- The part of a drill's spindle lock that turns with the spindle. When the chuck is turned by hand, it must jam four rollers against a fixed ring, within 9 degrees either way. Under motor power it must leave them free.
- Spindle end: 10 mm round with two flats 7 mm apart. It slides through the part by 1.2 mm.
- Fixed ring: bore 23 mm, hardened.
- Rollers: 4 mm diameter, 5 mm long, at 90-degree spacing.
- Lugs of the driving carrier turn between the rollers, from 9.3 mm radius outwards. In the middle of the carrier's play on the spindle, they are centred at 45 degrees to the spindle's flats.
- Axial room: 5.3 mm between carrier and case.
- Hand torque up to 20 N m; friction about 0.1, greased.
- Yearly need: 300,000.

Each roller needs a flat that closes on the ring to both sides, so the cam is a square with its corners cut to an 18 mm circle, clear of the carrier's lugs.

The distance across the flats decides everything. At 14.8 mm a roller has 0.1 mm of play in the middle of its flat and wedges after acos(9.4/9.5) = 8.3 degrees. Half that angle must stay below the friction angle: tan 4.2° = 0.073, against 0.1. A flat only 0.05 mm lower would wedge at 10.2 degrees, past the 9 allowed. Pressing and hardening can't hold that, so the sintered steel blank has 0.3 mm extra across the flats and they are ground after hardening.

The hole follows the spindle with 0.1 mm of play, so that the spindle can slide. The thinnest wall is 2.35 mm. The cam is 5 mm thick, as long as the rollers, so they bear over their full length.

CAD program (FreeCAD, mm):

```python
"""Lock cam. Turned by the spindle, its flats wedge the rollers, so that one hand tightens the chuck."""

import FreeCAD as App
import Part
from FreeCAD import Vector

LOCK_T = 5
CAM_FLATS = 14.8
REAR_BEARING = (10, 12.9, 19, 5)
FLATS = 7


def flatted(height, more=0):
    width = FLATS + more
    rod = Part.makeCylinder((REAR_BEARING[0] + more) / 2, height)
    return rod.common(Part.makeBox(width, 20, height, Vector(-width / 2, -10, 0)))


flats = CAM_FLATS

disc = Part.makeCylinder(9, LOCK_T)
square = Part.makeBox(flats, flats, LOCK_T, Vector(-flats / 2, -flats / 2, 0))
result = disc.common(square).cut(flatted(LOCK_T, 0.1)).removeSplitter()

Part.show(result)
```
